Three live busbars in a 208 V panel rest on an insulator at each end. One design serves both ends, turned round. The datum is the middle of its seat on a 0.8 mm insulating sheet, which covers an earthed pan, x across the bars, y along them toward their nearer end.

- Bars are 25 mm wide and 6 mm thick, at x 0 and ±45, with their backs 12.2 mm above the seat.
- At one end only, each bar takes an M8 lug bolt from behind, at y 0. Its head is 13 mm across flats and 5.3 mm high, and cannot be reached when the nut is tightened.
- At y -22 each bar has a 4.5 mm hole for a 4.2x16 tapping screw.
- The pan has M4 threads at x ±74, y 0.
- At the lug end two fibre barriers, 1.5 mm thick, stand on edge at x ±22.5.
- A fault pushes each bar sideways with 310 N.
- The path over the surface between bars must be at least 32 mm.
- 6,000 a year.

The part must insulate, hold screws and stay stiff near warm copper, so it is moulded in flame-retardant, glass-filled PBT.

It is a tray of 160 x 64 mm, 12.2 mm high, hollow toward the pan, with 2.5 mm walls that mould evenly. Bosses hang from its floor where screws go, and flare by 0.7 mm at their roots. Flares of 1 mm on the two at x ±74 would stick out of the tray's end walls by 0.2 mm and catch in the mould; these end 0.1 mm inside the walls' outer faces. The pilots for the bar screws are blind, 10.6 mm deep; the screw enters 10 mm, and 1.6 mm of plastic remains beneath its hole. In a fault it bears with 310/(4.2 × 10) = 7.4 MPa on average. The bar pushes it at the hole's mouth, so the pressure there is about four times that, 30 MPa; the plastic stands over 100 MPa cold and about half of that warm.

Hexagonal pockets, 13.4 mm across and 5.5 mm deep, keep the lug bolts from turning. Another 2.5 mm of plastic lies beneath each head.

Ribs 8 mm high between the bars lengthen the path over the surface. They are 5.5 mm wide and grooved, so they also hold the barriers. Two thin ribs stand outside the outer bars. Shallow steps, 0.6 mm deep, under the bars' facing edges lengthen the way round the ribs' ends.

CAD program (build123d, mm):

```python
"""End base. Carries the three bars. Its ribs lengthen the creepage, and the two grooved ones hold the barriers."""

from math import radians, tan
from build123d import *

LEFT, RIGHT = SIDES = (-1, 1)
DRAFT = 1
ROOT_R = 0.6
FIT = 0.1
PILOT_D, PILOT_DEPTH, CLEAR_D = 3.3, 10.6, 4.5  # for 4.2 tapping screws
INSULATOR_T = 0.8
BARRIER_T = 1.5
BAR_W = 25
BAR_PITCH = 45
BAR_STANDOFF = 13
BASE_W, BASE_L, BASE_H = 160, 64, BAR_STANDOFF - INSULATOR_T
BASE_WALL, BASE_R, BASE_Z = 2.5, 4, 235
BASE_SCREW_X, BAR_SCREW_Z = 74, 213
BASE_RIB_H, BASE_RIB_T, BASE_RIB_GAP, BASE_WEB_H = 8, 2, 4, 5
SCREW_BOSS_D, BOLT_BOSS_D, BOSS_FLARE = 9.5, 19, 0.7  # a flare of 1 would come out through the end walls
HEAD_POCKET_FLATS, HEAD_POCKET_DEPTH = 13.4, 5.5
RELIEF_PITCH, RELIEF_W, RELIEF_L, RELIEF_DEPTH = 25, 8, 14, 0.6
BELOW = (Align.CENTER, Align.CENTER, Align.MAX)


def drafted(sketch, amount, angle=DRAFT):
    """A sketch extruded up or down Z, narrowing as it goes."""
    root = Plane(sketch.faces()[0].center(), z_dir=(0, 0, amount))
    prisms = [Solid.extrude(face, (0, 0, amount)) for face in sketch.faces()]
    return [prism.draft(prism.faces() - prism.faces().filter_by(Plane.XY), root, angle) for prism in prisms]


def cored(d, depth):
    """A moulded hole down from its mouth; d holds at half its depth."""
    taper = depth / 2 * tan(radians(DRAFT / 2))
    Cone(d / 2 - taper, d / 2 + taper, depth, align=BELOW, mode=Mode.SUBTRACT)


def roots_of(builder, z):
    """The inside corners along which walls, ribs and bosses stand on a face at height z."""
    def inside(edge):
        at = edge @ 0.5
        first, *_, last = [face.normal_at(at) for face in faces if edge in face.edges()] * 2
        return (first - last).length > 0.5 and solid.is_inside(at + (first - last) * 0.05)

    solid, faces = builder.solid(), builder.faces()
    return builder.edges().filter_by_position(Axis.Z, z - 1e-4, z + 1e-4).filter_by(inside)


def tray_room(width, length):
    with BuildPart() as room:
        with BuildSketch():
            RectangleRounded(width - 2 * BASE_WALL, length - 2 * BASE_WALL, BASE_R - BASE_WALL)
        extrude(amount=BASE_H - BASE_WALL, taper=DRAFT)
    return room.part


def base_boss(d, height):
    """A boss that hangs from the tray's floor, flared at its root."""
    root, r = BASE_H - BASE_WALL, d / 2 + height * tan(radians(DRAFT))
    with BuildPart() as boss:
        with BuildSketch(Plane.XZ):
            Polygon((0, root - height), (d / 2, root - height), (r, root - BOSS_FLARE), (r + BOSS_FLARE + FIT, root + FIT), (0, root + FIT), align=None)
        revolve()
    return boss.part


def insulating_base(width, length, fixings, screws, bolts):
    """A ribbed tray, hollow toward the pan, with bosses: bored for its fixings, blind for the bars' screws, and with a hexagon for each lug bolt's head."""
    with BuildPart() as base:
        with BuildSketch():
            RectangleRounded(width, length, BASE_R)
        extrude(amount=BASE_H, taper=DRAFT)
        add(tray_room(width, length), mode=Mode.SUBTRACT)
        with BuildSketch(Plane.XY.offset(BASE_H - BASE_WALL), mode=Mode.PRIVATE) as ribs:
            with Locations(*[(x, 0) for x, _ in bolts]):
                Rectangle(BASE_RIB_T, length - BASE_WALL)
            with Locations((0, bolts[0][1])):
                Rectangle(width - BASE_WALL, BASE_RIB_T)
        add(drafted(ribs.sketch, -BASE_WEB_H))
        fillet(roots_of(base, BASE_H - BASE_WALL), ROOT_R)
        with Locations(*fixings, *screws):
            add(base_boss(SCREW_BOSS_D, BASE_H - BASE_WALL))
        with Locations(*bolts):
            add(base_boss(BOLT_BOSS_D, HEAD_POCKET_DEPTH))
        with Locations(*[Pos(at) * Rot(X=180) for at in fixings]):
            cored(CLEAR_D, BASE_H)
        with Locations(*[(x, y, BASE_H) for x, y in screws]):
            cored(PILOT_D, PILOT_DEPTH)
        with BuildSketch(Plane.XY.offset(BASE_H), mode=Mode.PRIVATE) as pockets, Locations(*bolts):
            RegularPolygon(HEAD_POCKET_FLATS / 2, 6, major_radius=False)
        add(drafted(pockets.sketch, -HEAD_POCKET_DEPTH), mode=Mode.SUBTRACT)
    return base.part


def creepage_reliefs(length):
    """Shallow steps under the bars' facing edges, at both ends of an insulator so long: the way round its ribs' ends is then 33."""
    with BuildPart() as reliefs:
        with GridLocations(BAR_PITCH, length, 2, 2), GridLocations(RELIEF_PITCH, 0, 2, 1):
            Box(RELIEF_W, 2 * RELIEF_L, 2 * RELIEF_DEPTH)
    return reliefs.part


bars = [BAR_PITCH * k for k in (-1, 0, 1)]
ribs = {BAR_PITCH: BARRIER_T + 2 * BASE_RIB_T, 2 * (BAR_PITCH + BASE_RIB_GAP) + BAR_W: BASE_RIB_T}
with BuildPart() as base:
    add(insulating_base(BASE_W, BASE_L, [(side * BASE_SCREW_X, 0) for side in SIDES], [(x, BAR_SCREW_Z - BASE_Z) for x in bars], [(x, 0) for x in bars]))
    with BuildSketch(Plane.XY.offset(BASE_H)):
        for apart, width in ribs.items():
            with GridLocations(apart, 0, 2, 1):
                RectangleRounded(width, BASE_L - BASE_WALL, ROOT_R)
    extrude(amount=BASE_RIB_H, taper=DRAFT / 2)
    fillet(roots_of(base, BASE_H), ROOT_R)
    with BuildSketch(Plane.XY.offset(BASE_H), mode=Mode.PRIVATE) as grooves, GridLocations(BAR_PITCH, 0, 2, 1):
        Rectangle(BARRIER_T, BASE_L)
    add(drafted(grooves.sketch, BASE_RIB_H, -DRAFT / 2), mode=Mode.SUBTRACT)
    add(Pos(Z=BASE_H) * creepage_reliefs(BASE_L), mode=Mode.SUBTRACT)

result = base.part
```
